This is the front door of an outdoor electrical box that hangs on a wall. It keeps rain out and carries a foam gasket.

Datum: centre of the door's outer face; depths are measured back from it.

- Covers a body 280 × 340 mm, flush with its sides.
- The body's sealing lip lies at depth 4.8, from 9 to 18 mm in from the outside; a ledge outside it lies at depth 19.5.
- Gasket: 6 mm thick, bonded inside, squeezed 25 to 40%.
- Left side: two hinges with M4 studs at 95.5 and 120.5 mm either side of the middle, depth 9.75.
- Right side: a latch keeper on two M3 screws, 3.25 mm either side of the middle, depth 12.5.
- The gasket pushes out with about 500 N, shared by hinges and latch.
- Opens 180 degrees to a stop in the hinges.
- 3,000 a year, with little money for tooling.

A shallow tray folded from 1 mm DC01 needs no press tool and gets its stiffness from its skirts. With a 1 mm front, the gasket has 3.8 mm left above the lip, a squeeze of 37%.

The skirts are 18 mm deep. They reach past the hinge and keeper fixings, yet stay 1.5 mm clear of the ledge. At each corner they lap and are welded shut and ground, then the door is powder coated.

The hinge holes are 4.5 mm and the keeper's 3.4 mm. All lie 0.15 mm nearer the front than their fasteners, so the gasket's push finds most of the play already taken up. All of them are outside the gasket and need no sealing.

The thin skirt has a price. With the door fully open against its stops, I estimate that about 13 N at the free edge bends the metal beside the hinges.

The part in FreeCAD (millimetres):

```python
"""Door. The origin lies 140 mm behind the centre of its outer face, at the back of the box; z points out of the front, y up."""

import math

import FreeCAD as App
import Part
from FreeCAD import Vector

WIDTH, LENGTH, DEPTH = 280, 340, 140
SHEET = 1
BEND_R = 1
OUTER_R = BEND_R + SHEET
SEAM = 0.1  # half the root gap of a corner weld
SKIRT, DOOR_GAP = 18, 1.5
LEDGE_Z = DEPTH - SKIRT - DOOR_GAP
HINGE_Y = 108
HINGE_Z = LEDGE_Z + DOOR_GAP / 2
LEAF_STUDS = [(-12.5, 9), (12.5, 9)]
M3_HOLE = 3.4
M4_HOLE = 4.5
BEDDING = 0.15  # the holes of hinges and latch lie off their studs by the coated play, so that the gasket's push finds none
LATCH_Z = 112
KEEPER_SCREWS = [(x, 15.5) for x in (-3.25, 3.25)]
KEEPER_HOLES = [(x, LATCH_Z + y + BEDDING, M3_HOLE) for x, y in KEEPER_SCREWS]
DOOR_HINGE_HOLES = [(y + a, HINGE_Z + b + BEDDING, M4_HOLE) for y in (-HINGE_Y, HINGE_Y) for a, b in LEAF_STUDS]

hem = DEPTH - SKIRT


def folded(width, length):
    """A sheet bent down along both sides, with its bends along y."""
    x, z = width / 2 - OUTER_R, DEPTH - OUTER_R  # the centres of the bends

    def outline(r):
        d = r * math.sqrt(0.5)
        return [
            Part.makeLine(Vector(-x - r, 0, hem), Vector(-x - r, 0, z)),
            Part.Arc(Vector(-x - r, 0, z), Vector(-x - d, 0, z + d), Vector(-x, 0, z + r)).toShape(),
            Part.makeLine(Vector(-x, 0, z + r), Vector(x, 0, z + r)),
            Part.Arc(Vector(x, 0, z + r), Vector(x + d, 0, z + d), Vector(x + r, 0, z)).toShape(),
            Part.makeLine(Vector(x + r, 0, z), Vector(x + r, 0, hem)),
        ]

    right = Part.makeLine(Vector(x + OUTER_R, 0, hem), Vector(x + BEND_R, 0, hem))
    left = Part.makeLine(Vector(-x - BEND_R, 0, hem), Vector(-x - OUTER_R, 0, hem))
    section = Part.Face(Part.Wire(outline(OUTER_R) + [right] + outline(BEND_R)[::-1] + [left]))
    section.translate(Vector(0, -length / 2, 0))
    return section.extrude(Vector(0, length, 0))


def punches(x, holes):
    return [Part.makeCylinder(d / 2, SHEET, Vector(x, along, z), Vector(1, 0, 0)) for along, z, d in holes]


sides = folded(WIDTH, LENGTH - 2 * OUTER_R)
ends = folded(LENGTH, WIDTH - 2 * OUTER_R).rotated(Vector(0, 0, 0), Vector(0, 0, 1), 90)

# the skirts lap, and each corner is welded shut and ground; the welds aren't drawn
skirts = []
height = SKIRT - OUTER_R
for y in (-LENGTH / 2, LENGTH / 2 - SHEET):
    skirts.append(Part.makeBox(WIDTH, SHEET, height, Vector(-WIDTH / 2, y, hem)))
side_length = LENGTH - 2 * SHEET - 4 * SEAM
for x in (-WIDTH / 2, WIDTH / 2 - SHEET):
    skirts.append(Part.makeBox(SHEET, side_length, height, Vector(x, -side_length / 2, hem)))

door = sides.multiFuse([ends] + skirts).removeSplitter()
door = door.cut(punches(-WIDTH / 2, DOOR_HINGE_HOLES) + punches(WIDTH / 2 - SHEET, KEEPER_HOLES))

result = door
Part.show(result)
```
